Anodes hang in a plating bath from rails that cross the tank just above the liquid, each carrying a sixth of 2000 A. A rail rests in 46 mm holes in the tank's two sides, whose outer faces are 2550 mm apart and inner faces 2510 mm; at one end it is joined into a 40.1 mm hole through a 10 mm copper busbar on the outer face, and at the other it must stand clear of the wall. The customer chooses the anodes later, so the permitted load has to be stated. We make 180 a year.

Bending decides this rail, not current. I use 40 × 5 mm copper tube: it has 68% of a solid bar's stiffness for 44% of its copper, which is the costly part. Its 550 mm² carries 333 A at 0.6 A/mm².

For the permitted load I take 60 MPa. The tube must be ordered half-hard, which yields above 150 MPa; soft copper can yield at 60 MPa or less, and the rail would stay bent. The section modulus is 4300 mm³, so the rail bears 258 N m. Spread over about 2.53 m that is 815 N, and after the rail's own 125 N about 70 kg remains for evenly hung anodes. So loaded, the rail sags about 17 mm in the middle. The liquid must therefore stay at least 25 mm below the rail's underside at the walls, or the copper dips in and dissolves into the bath.

It is sawn to 2570 mm. One end is then flush with the busbar's outer face for soldering, and the other stands 10 mm out of the tank. The 40 mm outside fits the busbar's hole and leaves 6 mm in the tank's holes, so the plastic can grow without pushing the rail. The tube needs no other work.

The part in FreeCAD (millimetres):

```python
"""Anode rail."""

import FreeCAD as App
import Part
from FreeCAD import Vector

EZ = Vector(0, 0, 1)

TANK_X = 1275
ANODE_D = 40
ANODE_WALL = 5
BUS_T = 10

length = 2 * (TANK_X + BUS_T)

outer = Part.makeCylinder(ANODE_D / 2, length, Vector(0, 0, 0), EZ)
inner = Part.makeCylinder(ANODE_D / 2 - ANODE_WALL, length, Vector(0, 0, 0), EZ)

result = outer.cut(inner)
Part.show(result)
```
